An operator steers a hanging load from behind, through a frame on the gripper's beam, and this is the frame's first upright. Its foot is welded to the beam's rear face; measure from there. It must stand 600 mm behind the beam, clear of the load, and end 466 mm to one side and 962 mm up, where it meets the end plate of a top rail, 60 x 90 mm, that rises at 6 degrees. A control panel's plate, with its front face 625 mm behind the beam, is welded to it between heights 305 and 435. The operator pushes with up to 250 N in any direction. Sixty a year.

One bent tube reaches all three neighbours without a joint that could crack or catch a sleeve. I use 50 x 2 mm tube in S235, which bends easily. A push of 250 N down at the upright bends the foot with 250 × 0.6 = 150 N·m, or 43 MPa. A push back or sideways at the top end gives about 75.

The tube runs 450 mm straight back from the beam, turns up through 90 degrees and rises 545 mm, a straight length that takes the panel's plate. It then leans over in two bends, of 35 and 49 degrees, and so arrives at the rail's slope of 6 degrees.

All three bends have the same 150 mm radius, three times the diameter, so one set of tools makes them and the thin wall doesn't buckle. The straight between the last two is 110 mm, which leaves the bender room to clamp.

CAD program (build123d, mm):

```python
"""Handle bow."""

from build123d import *

UP = (0, 0, 1)
LEFT = (0, 1, 0)
BEAM_W = 100
HANDLE_D = 50
HANDLE_WALL = 2
HANDLE_Y = 650
HANDLE_R = 150
HANDLE_RISE, HANDLE_LEAN, HANDLE_SLANT, HANDLE_SLOPE, HANDLE_RUN = 545, 35, 110, 6, 270


def bent_path(moves, start=(0, 0, 0), heading=LEFT, toward=UP):
    """Centre line of a bent rod or tube. moves: ("FEED", length), ("TURN", angle), ("BEND", angle, radius)."""
    at, heading, toward, edges = Vector(start), Vector(heading), Vector(toward), []
    for word, size, *radius in moves:
        if word == "FEED":
            edges.append(Edge.make_line(at, at := at + heading * size))
        elif word == "TURN":
            toward = toward.rotate(Axis((0, 0, 0), heading), size)
        else:
            centre, about = at + toward * radius[0], Axis((0, 0, 0), heading.cross(toward))
            toward = toward.rotate(about, size)
            edges.append(Edge.make_tangent_arc(at, heading, at := centre - toward * radius[0]))
            heading = heading.rotate(about, size)
    return Wire(edges)


HANDLE_FOOT = [("FEED", HANDLE_Y - BEAM_W / 2 - HANDLE_R), ("BEND", 90, HANDLE_R)]
BOW_BENDS = [*HANDLE_FOOT, ("FEED", HANDLE_RISE), ("TURN", 90), ("BEND", HANDLE_LEAN, HANDLE_R), ("FEED", HANDLE_SLANT), ("BEND", 90 - HANDLE_LEAN - HANDLE_SLOPE, HANDLE_R), ("FEED", HANDLE_RUN)]
moves = BOW_BENDS
d = HANDLE_D
wall = HANDLE_WALL

with BuildPart() as bar:
    with BuildSketch(Plane.XZ):
        Circle(d / 2)
        if wall:
            Circle(d / 2 - wall, mode=Mode.SUBTRACT)
    sweep(path=bent_path(moves))

result = bar.part
```
